This lid closes the top of a heated food cabinet, hides the door's hinge bracket, and shows staff the controls. 300 a year; wiped daily.

Datum: middle of the walls' front edge, at the height of the lid's outer top; x right, y back, z down, mm.
- Side skins' outer faces: x ±264.2. M4 screws at z 30, y 47.5, 272.5 and 497.5 on both sides; the nuts' positions scatter by about 0.5.
- Rear screw heads, also at z 30, reach y 593.5.
- The hinge bracket reaches y −43, between z 52.4 and 56.4. The shut door's face is at y −45 and its top at z 62. Hands pass just below the lid's front.
- Controls must face a standing person: a rocker switch (cut-out 22 × 30, bezel 30 × 40) and a mains light (hole 10). Their wires arrive at x −140, y 0, z 38.
- The lid is touchable metal around mains parts, so it must be earthed: the earth wire ends on an M4 stud, welded to the underside of the lid's top at x −150, y 355.

A standing person looks down at the front, so I give the lid a 45 degree bevel for the controls. At 32 mm each way it is 45 mm along the slope, which takes the switch's 40 mm bezel. Switch and light sit at x −171 and −116, either side of the wires.

The lid is one piece of 0.8 mm 430 stainless, laser cut and folded. It is 56 mm deep, which reaches past the side screws and covers nearly all of the bracket. The nose reaches 52 mm forward, 7 mm beyond the door. At the rear the skirt stands at y 600, clear of the screw heads.

Tabs folded from bevel and front close the ends of the nose, and tabs from the sides close the rear corners, all without welding. The front's lower edge turns in by 6 mm over a 410 mm length, so that a hand there meets a fold and no cut edge. The last 60 mm at each end of the front, and the lower edges of the skirts, stay cut edges and are deburred by hand. The side holes are 5.5 mm for M4, to absorb the scatter.

The part in CadQuery (millimetres):

```python
"""Top cover. Lies on its top, nose toward +y: y runs forward, against the brief's, from an origin at the brief's y 274. The tabs of bevel and front close the nose's ends, and meet the skirt at the body's corner."""

from math import hypot, radians, tan
import cadquery as cq

SHEET = 0.8
RADIUS = 1
RELIEF = 0.5
INSET = SHEET + RADIUS + RELIEF
M4_WIDE = 5.5
WIDTH, DEPTH, HEIGHT = 530, 652, 920
WALL_H, BOTTOM = 878, 22
SCREW_EDGE, SCREW_RUN = 10, 225
CHAMBER_D = 545
COVER_H, NOSE, BEVEL, SWITCH_X, INDICATOR_X = 56, 52, 32, -171, -116
SWITCH_CUT, INDICATOR_HOLE = (22, 30), 10  # the standard cut-out of a double-pole rocker
RETURN_W, RETURN_D = 410, 6  # turns the cut edge of the nose away from the hand


def flange(edge, width, corners, angle=90, t=SHEET, r=RADIUS):
    """A bend and its leg. Edge: x along the outside corner, y away from the wall, z inward. Corners: the leg's far outline."""
    setback = (r + t) * tan(radians(angle / 2))
    root = cq.Workplane("XZ", origin=(0, -setback, t / 2))
    stub = root.rect(width, t).extrude(RELIEF)
    bend = root.rect(width, t).revolve(angle, (0, r + t / 2), (1, r + t / 2))
    plate = (
        cq.Workplane("XY")
        .polyline([(-width / 2, setback), (width / 2, setback), *corners])
        .close()
        .extrude(t)
        .rotate((0, 0, 0), (1, 0, 0), angle)
    )
    return cq.Workplane(obj=stub.union(bend).union(plate).val().moved(edge))


def leg(width, length, mitre=0):
    return [(width / 2 - mitre, length), (mitre - width / 2, length)]


ease, slant, front_h = (SHEET + RADIUS) * tan(radians(22.5)) + RELIEF, hypot(BEVEL, BEVEL), COVER_H - BEVEL
width, rear, crease = WIDTH - 2 * INSET, -DEPTH / 2, DEPTH / 2 - BEVEL
length, middle, tab = crease - ease - rear - INSET, (crease - ease + rear + INSET) / 2, COVER_H - INSET
apex = (0, DEPTH / 2 - NOSE, COVER_H)
bevel = cq.Location((0, crease, 0), (45, 0, 0))
front = bevel * cq.Location((0, slant, 0), (45, 0, 0))
lip = front * cq.Location((0, front_h, 0))

part = (
    cq.Workplane("XY", origin=(0, middle, 0))
    .box(width, length, SHEET, centered=(True, True, False))
    .union(flange(cq.Location((0, rear, 0), (0, 0, 180)), width, leg(width, COVER_H, tab + RELIEF)))
    .union(flange(cq.Location((0, crease, 0)), width, leg(width, slant - ease), 45))
    .union(flange(bevel * cq.Location((0, slant, 0)), width, leg(width, front_h), 45))
    .cut(cq.Workplane(cq.Plane(lip)).box(RETURN_W + 4 * RADIUS, 2 * INSET, 4 * SHEET))
    .union(flange(lip, RETURN_W, leg(RETURN_W, RETURN_D)))
)

skirt = cq.Location((-WIDTH / 2, middle, 0), (0, 0, 90))
corner = (
    skirt
    * cq.Location((0, 0, 0), (90, 0, 0))
    * cq.Location((rear - middle, COVER_H - tab / 2, 0), (0, 0, 90))
)
edge = bevel * cq.Location((-WIDTH / 2, slant / 2, 0), (0, 0, 90))
tip_x, _, tip_z = (edge.inverse * cq.Location(apex)).toTuple()[0]
span = front_h - ease
front_end = front * cq.Location((-WIDTH / 2, front_h - span / 2, 0), (0, 0, 90))
sides = (
    flange(skirt, length, [(apex[1] - middle - RELIEF, COVER_H), (-length / 2, COVER_H)])
    .union(flange(corner, tab, [(tab / 2, tab), (tab / 2 - 1, tab)]))
    .union(flange(edge, slant - 2 * ease, [(tip_x + RELIEF, tip_z - 2), (tip_x - RELIEF, tip_z - 2)]))
    .union(flange(front_end, span, [(span / 2, NOSE - 3), (span / 2 - 1, NOSE - 3)]))
    .mirror("YZ", union=True)
)

screw_y = DEPTH / 2 - NOSE - CHAMBER_D / 2
screw_z = HEIGHT - (BOTTOM + WALL_H - SCREW_EDGE)
screws = (
    cq.Workplane("YZ", origin=(0, screw_y, screw_z))
    .rarray(SCREW_RUN, 1, 3, 1)
    .circle(M4_WIDE / 2)
    .extrude(WIDTH, both=True)
)
controls = (
    cq.Workplane(cq.Plane(bevel))
    .moveTo(INDICATOR_X, slant / 2)
    .circle(INDICATOR_HOLE / 2)
    .moveTo(SWITCH_X, slant / 2)
    .rect(*SWITCH_CUT)
    .extrude(2 * SHEET, both=True)
)

result = part.union(sides).cut(screws).cut(controls)
```
